Three drain hoses bring solvent waste to a canister cap; each needs a connector. The datum is the mouth of its port, in a PTFE body.

- Port: NPT 1/8, gauge plane 1.2 mm deep, thread to 8 mm. Below it is a plain seat on the same taper, 7.45 mm across at 10 deep and 7.14 at 15 deep, then a 5 mm passage. The thread alone leaks along its crests.
- The port's axis rises 35° above level. The hose must leave at 50° or more, and the connector must not swing down.
- Hose bores: 6 to 11 mm, pushed on with 50 N.
- Flow: 100 mL/min from 50 mm of fall.
- Water, methanol, acetonitrile, dilute acids.
- The moulding shop's slides draw only square to each other.
- 15,000 a year.

The port points 35° up and the hose needs 50°, so the barb bends by 30° and its tip stands at 65°. At 15,000 a year it is moulded, in polypropylene, which stands this waste.

A bent bore can't come off one straight pin. It is two straight tapered legs meeting at the knee, 2.8 mm at the narrowest, which passes about 230 mL/min. One pin is a slide; the other, being out of square, is loose and pulled by hand.

Below the thread is a plain nose, 7 mm long and 0.2 mm larger than the seat. It wedges in over 2.7 mm, closes the leak along the thread and helps hold the tip up. It stops 1.8 mm above the seat's floor, so the barb can be turned on to point upward.

Three cones with crests of 7.1, 9.3 and 12.5 mm cover the hoses. An 8 mm hexagon takes the spanner. Pushing with 50 N stresses it to about 8 MPa at its foot, which is safe.

CAD program (CadQuery, mm):

```python
"""Hose barb."""

from math import cos, radians, tan
import cadquery as cq

NPT_D = 10.24
NPT_TAPER, NPT_HAND_TIGHT, NPT_MALE_L = 1 / 16, 4.1, 6.7  # NPT 1/8: taper on the diameter, L1 and L2
EDGE = 0.5  # chamfer at the nose's tip; it also sets the bevel on the hexagon's top, 0.7 high at the corners
DRAFT = 0.6  # degrees, on moulded pieces
NPT_GAUGE_Z = -1.2
HOSE_SEAT_D = 8
BARB_MAKE_UP = 0.9  # a turn past hand-tight: the thread is wedged 0.06 into the PTFE
BARB_END_Z = NPT_GAUGE_Z - NPT_HAND_TIGHT - BARB_MAKE_UP  # where its thread ends
BARB_NOSE_L, BARB_SQUEEZE = 7, 0.2  # a plain nose, this much larger than its seat, shuts the spiral gap along the thread and holds the tip up
BARB_NOSE_Z = BARB_END_Z - BARB_NOSE_L
HEX_AF, HEX_Z, HEX_TOP = 8, BARB_END_Z + NPT_MALE_L, 11  # for an 8 mm spanner
TUBE_D, BEND_R, BEND_ANGLE = 6.9, 19, 30
BARB_STEPS = [(12.5, 0.1), (9.4, 8.3), (7.2, 8.4), (7.2, 10.3),  # diameter and height of three cones, for hose bores of 5 to 11.5
              (9.3, 10.4), (6.4, 16.5), (6.2, 20.1),
              (7.1, 20.2), (5, 25), (5, 26.6), (4.4, 27)]
BARB_BLEND = 1
BARB_BORE, OUTLET_D, OUTLET_L = 2.8, 4, 12  # two straight legs meet in the bend


def drafted(height):
    return height * tan(radians(DRAFT))


def tapered(d, z):
    """The diameter at height z in a hose port of what is d at its gauge plane."""
    return d + (z - NPT_GAUGE_Z) * NPT_TAPER


KNEE_L = BEND_R * tan(radians(BEND_ANGLE / 2))
KNEE = cq.Location((0, 0, HEX_TOP + KNEE_L))  # where the barb's two axes meet
NOZZLE = KNEE * cq.Location((0, 0, 0), (0, 1, 0), -BEND_ANGLE) * cq.Location((0, 0, KNEE_L))
BARB_NOSE = [(tapered(HOSE_SEAT_D + BARB_SQUEEZE, z) / 2, z) for z in (BARB_NOSE_Z + EDGE, BARB_END_Z)]  # from its chamfer to its root


def turned(*outline):
    """A solid of revolution about z, from (radius, height) corners."""
    return cq.Workplane("XZ").polyline(outline).close().revolve(360, (0, 0, 0), (0, 1, 0))


def barb_cores():
    """The barb's passage: a tapered leg from each end, mitred at the knee."""
    r, step, knee = BARB_BORE / 2, BARB_NOSE_Z + OUTLET_L, HEX_TOP + KNEE_L
    outlet, tip = BARB_NOSE_Z, BARB_STEPS[-1][1]
    stem = turned((0, knee + r), (r, knee + r), (r + drafted(knee - step), step + r), (OUTLET_D / 2, step),
                  (OUTLET_D / 2 + drafted(step - outlet), outlet), (0, outlet))
    nozzle = turned((0, -KNEE_L - r), (r, -KNEE_L - r), (r + drafted(tip + KNEE_L + r), tip), (0, tip))
    nozzle = cq.Workplane(obj=nozzle.val().moved(NOZZLE))
    mitre = cq.Plane(KNEE * cq.Location((0, 0, 0), (0, 1, 0), -BEND_ANGLE / 2))
    beyond = cq.Workplane(mitre).rect(60, 60).extrude(60)  # all that lies past the mitre
    return stem.cut(beyond).union(nozzle.intersect(beyond))


start_z = BARB_END_Z + NPT_D / 2 - BARB_NOSE[-1][0]
stem = turned((0, BARB_NOSE_Z), (BARB_NOSE[0][0] - EDGE, BARB_NOSE_Z), *BARB_NOSE,  # sealing nose, then the thread
              *[(tapered(NPT_D, z + BARB_MAKE_UP) / 2, z) for z in (start_z, HEX_Z)],
              (NPT_D / 2, HEX_Z), (NPT_D / 2, HEX_TOP - 2 * EDGE), (TUBE_D / 2, HEX_TOP), (0, HEX_TOP))
nozzle = turned((0, 0), (TUBE_D / 2 + 2 * BARB_BLEND, 0), *[(d / 2, z) for d, z in BARB_STEPS], (0, BARB_STEPS[-1][1]))

# spanner flats, with two corners on the parting
flats = (
    cq.Workplane("XY", origin=(0, 0, HEX_Z))
    .circle(NPT_D)
    .polygon(6, HEX_AF / cos(radians(30)))
    .extrude(HEX_TOP)
)
bend = (
    cq.Workplane("XY", origin=(0, 0, HEX_TOP))
    .circle(TUBE_D / 2)
    .revolve(BEND_ANGLE, (-BEND_R, 0, 0), (-BEND_R, -1, 0))
)
barb = stem.cut(flats).union(bend).union(cq.Workplane(obj=nozzle.val().moved(NOZZLE)))
tube_ends = barb.edges("%CIRCLE").filter(lambda edge: abs(edge.radius() - TUBE_D / 2) < 0.01)
barb = tube_ends.sort(lambda edge: edge.Center().z)[-1].fillet(BARB_BLEND)

result = barb.cut(barb_cores())
```
